There's a round opening in the sloping back of our robot's chest cover, and we need a lid for it that also carries the microphone.

The opening is 86 mm across in a plastic wall 3 mm thick. Round it is a flat face about 118 mm across. Three bosses behind that face have 2.3 mm pilot holes for thread-forming screws of 2.9 mm, evenly spaced on a 100 mm circle. The microphone is a disc, 36 mm across and 10 mm thick; it sits behind the lid's centre, listens outward and stays with the lid when that comes off.

The lid is in plain view, so heads shouldn't stick out. There's no load beyond a knock in passing. Indoor use, five a year.

For five lids a year I don't want tooling, and the rings on the back would make a milled one slow. Sintered PA12 does it in one piece.

The disc is 112 mm across and 3 mm thick, so it covers the screw circle and stays inside the flat face. Its edge has a 0.8 mm chamfer. On the back, a ring 85.4 mm across and 3 mm deep drops into the opening with 0.3 mm all round; it centres the lid and stiffens it against a knock.

A second ring, 5 mm deep, takes the microphone with 0.15 mm all round, and glue keeps it there. Six holes of 2 mm on a 12 mm circle let the sound in.

The screw holes are 3.2 mm with 90° countersinks 6.8 mm wide, for countersunk thread-forming screws of 2.9 mm. Pan heads are 2.4 mm high: in a recess 1.2 mm deep they would stand 1.2 mm out, and sinking them fully would leave 0.6 mm of plate. The countersunk heads are 5.5 mm across with a blunted rim, and their cone would reach 6.3 mm at the top, so they lie about 0.25 mm under the face; the countersink meets the 3.2 mm hole 1.8 mm down, which leaves 1.2 mm of plate.

The model, in CadQuery:

```python
"""Back plate."""

import cadquery as cq

COVER_T = 3
BACK_PLATE_D = 112
BACK_PLATE_T = 3
MICROPHONE_D = 36

plate = cq.Workplane("XY").circle(BACK_PLATE_D / 2).extrude(BACK_PLATE_T).edges("%CIRCLE").chamfer(0.8)
plate = plate.union(
    cq.Workplane("XY").circle(BACK_PLATE_D / 2 - 13.3).circle(BACK_PLATE_D / 2 - 15.5).extrude(-COVER_T)
)
plate = plate.union(
    cq.Workplane("XY").circle(MICROPHONE_D / 2 + 2.5).circle(MICROPHONE_D / 2 + 0.15).extrude(-5)
)
plate = (
    plate.faces(">Z").workplane(origin=(0, 0, BACK_PLATE_T))
    .polarArray(BACK_PLATE_D / 2 - 6, 60, 360, 3)
    .cskHole(3.2, 6.8, 90)
)
plate = (
    plate.faces(">Z").workplane(origin=(0, 0, BACK_PLATE_T))
    .polarArray(6, 0, 360, 6)
    .hole(2)  # sound holes
)

result = plate
```
